The foot of a damper's remote reservoir: it joins two hoses, a compression valve and a return check valve. Datum: reservoir axis at the underside; x points to the valve.

- Reservoir above: M63 x 1.5 thread, 60 mm bore for an O-ring seal, end face at z 71, over an 8 mm lock ring.
- Compression valve, upright at x 58: M27 x 1.5, 8 mm long; 23.9 mm body; 37.5 mm head. Oil enters at the centre of its foot, 26.3 mm below the head, through an 11.9 mm spigot 3 mm long, and leaves sideways 21 mm below the head.
- Return valve: M18 x 1.5 seat with 22 mm head, screwed in from the reservoir's side; 12 mm ball opening downwards, on to a loose stop 8.5 mm high with an 11 mm base.
- Two hoses from below: 9/16-18 O-ring boss, ferrules 25 mm across.
- Oil ways at least 6 mm for the compression valve and 8 mm for the return valve; 70 bar from either hose, 30 bar in the reservoir.
- No forging or casting tools. 1,500 a year.

Every oil way has to be a straight drilling that a tool can reach. I mill the block from 6061-T6, turn the reservoir's neck on it, and anodise it.

The hose ports stand at x 6 and x -21, which leaves 2 mm between the ferrules. A 7 mm way, drilled at 16° from the valve's end and plugged there, links the feed port to a sump under the valve.

From the valve's side a second 7 mm way climbs into the well inside the neck. It is drilled from the well, at 52°. At 30° the drill would strike the opposite rim of the 50 mm well.

The check valve sits at x -12.5, where its bore cuts into the return port's 10 mm riser, so no cross drilling is needed.

The valve's deck is at z 50, and a set screw from the side locks the valve's thread. The lower edges are chamfered at 45°.

The model, in FreeCAD:

```python
"""Manifold."""

import FreeCAD as App
import Part
from FreeCAD import Vector
from math import asin, cos, degrees, radians, sin, tan


def polar(radius, angle, z=0):
    return Vector(radius * cos(radians(angle)), radius * sin(radians(angle)), z)


SLIP = 0.1
EDGE = 0.5
GLAND_CORD, GLAND_W, GLAND_DEPTH = 3, 4.15, 0.8  # O-ring groove: depth in cords
RELIEF_W = 2
LEAD_IN = 0.4
PORT_D, PORT_PITCH = 14.29, 25.4 / 18
PORT_TAP = 14.8
PORT_DRILLED = 17.2
PORT_FACE_D, PORT_FACE_H, PORT_SEAL_D, PORT_SEAL_H = 21, 2, 15.6, 4.6  # the spot face suits a round-shouldered end
RISER_D = 10
OIL_D = 7
BEVEL = 30
MANIFOLD_D, MANIFOLD_H, DECK_Z, VALVE_X, VALVE_END_D = 69, 62.5, 50, 58, 38
KEEL_H, PAD_H, PAD_X, OUTLET_X, INLET_X = 14.5, 2, 22, -21, 6
SCOOP, SCOOP_H = (26, 44), 14
NECK_D, NECK_PITCH, NECK_THREAD_TOP, NECK_SEAL_Z, NECK_TOP = 63, 1.5, 81, 87, 92  # carries the reservoir
WELL_D, WELL_FLOOR_D, WELL_Z, RISER_TOP = 50, 32, 51.5, 35
CHECK_D, CHECK_PITCH = 18, 1.5
CHECK_TAP = 11.5
CHECK_X = -12.5
CHECK_Z = 50.5
CHECK_HEAD_D = 22
CHECK_FLOOR = 22
STOP_BASE_D = 11
STOP_SUNK = 2.5
VALVE_D, VALVE_PITCH = 27, 1.5
VALVE_TAP = 10.5
VALVE_BORE = 24
VALVE_FLOOR = 24
SUMP_D, SUMP_Z = 8, 12  # under the valve's seat
# Drillings: diameter, depth, start and direction
INLET_WAY = (OIL_D, 69, Vector(73, 0, 7.5), Vector(-1, 0, tan(radians(16))))
OUTLET_SLOPE = 52  # steep enough for the drill's chuck to go into the well
OUTLET_WAY = (OIL_D, 43, Vector(20, 0, 59), Vector(1, 0, -tan(radians(OUTLET_SLOPE))))  # from the valve to the well
VALVE_LOCK_D, VALVE_LOCK_TURN = 4, -68
VALVE_LOCK_HOLE = (VALVE_LOCK_D, 7, polar(VALVE_END_D / 2, VALVE_LOCK_TURN) + Vector(VALVE_X, 0, DECK_Z - 7),
                   polar(-1, VALVE_LOCK_TURN))
VALVE_LAND = DECK_Z - VALVE_TAP - 2 * VALVE_PITCH
TAPER = degrees(asin((MANIFOLD_D - VALVE_END_D) / 2 / VALVE_X))
FLANK_L = VALVE_X * cos(radians(TAPER))
STOP_Z = CHECK_FLOOR - STOP_SUNK
SEAT_SPIGOT_D = 12
SEAT_SPIGOT_H = 3
RESERVOIR_BORE = 60

ORIGIN = Vector(0, 0, 0)
Y_AXIS = Vector(0, 1, 0)
Z_AXIS = Vector(0, 0, 1)


def outline(*points):
    """A flat face with straight edges."""
    return Part.Face(Part.makePolygon([*points, points[0]]))


def turned(*corners):
    """Revolves an outline of (diameter, height) corners about Z."""
    return outline(*[Vector(d / 2, 0, z) for d, z in corners]).revolve(ORIGIN, Z_AXIS, 360)


def point_h(d, point=118):
    """The height of a drill's point."""
    return d / 2 / tan(radians(point / 2))


def drilled(d, depth, at, along):
    hole = turned((0, 0), (d, 0), (d, depth), (0, depth + point_h(d)))
    hole.Placement = App.Placement(at, App.Rotation(Z_AXIS, along))
    return hole


def core(d, pitch):
    return round(d - pitch, 1)


def hose_port(riser_d, top):
    core_d = core(PORT_D, PORT_PITCH)
    return turned(
        (0, 0), (PORT_FACE_D, 0), (PORT_FACE_D, PORT_FACE_H),
        (PORT_SEAL_D + 2 * LEAD_IN, PORT_FACE_H), (PORT_SEAL_D, PORT_FACE_H + LEAD_IN), (PORT_SEAL_D, PORT_SEAL_H),
        (PORT_D, PORT_SEAL_H), (PORT_D, PORT_TAP), (core_d, PORT_TAP), (core_d, PORT_DRILLED),
        (riser_d, PORT_DRILLED + point_h(core_d - riser_d)), (riser_d, top), (0, top + point_h(riser_d)),
    )


def flank(side, along):
    """A point on one of the manifold's two flat sides."""
    return polar(MANIFOLD_D / 2, side * (90 - TAPER)) + polar(along, -side * TAPER)


reach = VALVE_END_D / 2
flanks = Part.makePolygon([flank(1, FLANK_L), flank(1, 0), flank(-1, 0), flank(-1, FLANK_L)])
valve_end = Part.Arc(flank(-1, FLANK_L), Vector(VALVE_X + reach, 0, 0), flank(1, FLANK_L)).toShape()
manifold = Part.Face(Part.Wire([*flanks.Edges, valve_end])).extrude(Vector(0, 0, DECK_Z))

# The round body and the neck, with its thread relief and O-ring groove
relief_d = NECK_D - 1.5 * NECK_PITCH
spigot_d = RESERVOIR_BORE - SLIP
gland_d = RESERVOIR_BORE - 2 * GLAND_DEPTH * GLAND_CORD
manifold = manifold.fuse(turned(
    (0, 0), (MANIFOLD_D, 0), (MANIFOLD_D, MANIFOLD_H),
    (relief_d, MANIFOLD_H), (relief_d, MANIFOLD_H + RELIEF_W), (NECK_D, MANIFOLD_H + RELIEF_W),
    (NECK_D, NECK_THREAD_TOP), (spigot_d, NECK_THREAD_TOP + 1.5),
    (spigot_d, NECK_SEAL_Z - GLAND_W / 2), (gland_d, NECK_SEAL_Z - GLAND_W / 2),
    (gland_d, NECK_SEAL_Z + GLAND_W / 2), (spigot_d, NECK_SEAL_Z + GLAND_W / 2),
    (spigot_d, NECK_TOP - 0.8), (spigot_d - 1.6, NECK_TOP), (0, NECK_TOP),
)).removeSplitter()

# The keel: a 45 degree chamfer along both sides and round the valve end, and a step behind the hose pad.
side = MANIFOLD_D / 2
keel = outline(
    Vector(-2 * VALVE_X, side - KEEL_H, 0),
    Vector(-2 * VALVE_X, side + 1, 0),
    Vector(-2 * VALVE_X, side + 1, KEEL_H + 1),
).extrude(Vector(4 * VALVE_X, 0, 0))
manifold = manifold.cut(keel.rotated(ORIGIN, Z_AXIS, -TAPER))
manifold = manifold.cut(keel.mirror(ORIGIN, Y_AXIS).rotated(ORIGIN, Z_AXIS, TAPER))

valve_axis = Vector(VALVE_X, 0, 0)
keel_end = outline(
    Vector(VALVE_X + reach - KEEL_H, 0, 0),
    Vector(VALVE_X + reach + 1, 0, 0),
    Vector(VALVE_X + reach + 1, 0, KEEL_H + 1),
).revolve(valve_axis, Z_AXIS, 180 - 2 * TAPER).rotated(valve_axis, Z_AXIS, TAPER - 90)
pad_step = outline(
    Vector(PAD_X, -MANIFOLD_D, 0),
    Vector(2 * VALVE_X, -MANIFOLD_D, 0),
    Vector(2 * VALVE_X, -MANIFOLD_D, PAD_H),
    Vector(PAD_X + PAD_H, -MANIFOLD_D, PAD_H),
).extrude(Vector(0, 2 * MANIFOLD_D, 0))
manifold = manifold.cut(keel_end).cut(pad_step)

# A V-shaped flute with conical ends in each side
half = SCOOP_H * tan(radians(BEVEL))
scoop = outline(
    Vector(SCOOP[0], side, DECK_Z - SCOOP_H),
    Vector(SCOOP[0], side + half, DECK_Z),
    Vector(SCOOP[0], side - half, DECK_Z),
).extrude(Vector(SCOOP[1] - SCOOP[0], 0, 0))
scoop_end = turned((0, 0), (2 * half, SCOOP_H), (0, SCOOP_H))
for along in SCOOP:
    scoop = scoop.fuse(scoop_end.translated(Vector(along, side, DECK_Z - SCOOP_H)))
scoop = scoop.removeSplitter()
manifold = manifold.cut(scoop.rotated(ORIGIN, Z_AXIS, -TAPER))
manifold = manifold.cut(scoop.mirror(ORIGIN, Y_AXIS).rotated(ORIGIN, Z_AXIS, TAPER))

# The well
manifold = manifold.cut(turned(
    (0, WELL_Z), (WELL_FLOOR_D, WELL_Z), (WELL_D, WELL_Z + (WELL_D - WELL_FLOOR_D) / 2), (WELL_D, NECK_TOP), (0, NECK_TOP),
))

for x in (INLET_X, OUTLET_X):
    manifold = manifold.cut(hose_port(RISER_D, RISER_TOP).translated(Vector(x, 0, 0)))

# The check valve's bore
check_core = core(CHECK_D, CHECK_PITCH)
check_bore = turned(
    (0, STOP_Z), (STOP_BASE_D + SLIP, STOP_Z), (STOP_BASE_D + SLIP, CHECK_FLOOR),
    (check_core, CHECK_FLOOR), (check_core, CHECK_Z - CHECK_TAP),
    (CHECK_D, CHECK_Z - CHECK_TAP), (CHECK_D, CHECK_Z),
    (CHECK_HEAD_D + 1, CHECK_Z), (CHECK_HEAD_D + 1, NECK_TOP), (0, NECK_TOP),
)
manifold = manifold.cut(check_bore.translated(Vector(CHECK_X, 0, 0)))

# The valve's bore, down to the sump
valve_core = core(VALVE_D, VALVE_PITCH)
spigot_z = VALVE_FLOOR - SEAT_SPIGOT_H - EDGE
valve_bore = turned(
    (0, SUMP_Z - point_h(SUMP_D)), (SUMP_D, SUMP_Z), (SUMP_D, spigot_z),
    (SEAT_SPIGOT_D, spigot_z), (SEAT_SPIGOT_D, VALVE_FLOOR),
    (VALVE_BORE, VALVE_FLOOR), (VALVE_BORE, VALVE_LAND - EDGE), (VALVE_BORE + 2 * EDGE, VALVE_LAND),
    (valve_core, VALVE_LAND), (valve_core, DECK_Z - VALVE_TAP),
    (VALVE_D, DECK_Z - VALVE_TAP), (VALVE_D, DECK_Z), (0, DECK_Z),
)
manifold = manifold.cut(valve_bore.translated(valve_axis))

for hole in (INLET_WAY, OUTLET_WAY, VALVE_LOCK_HOLE):
    manifold = manifold.cut(drilled(*hole))

result = manifold.removeSplitter()
Part.show(result)
```
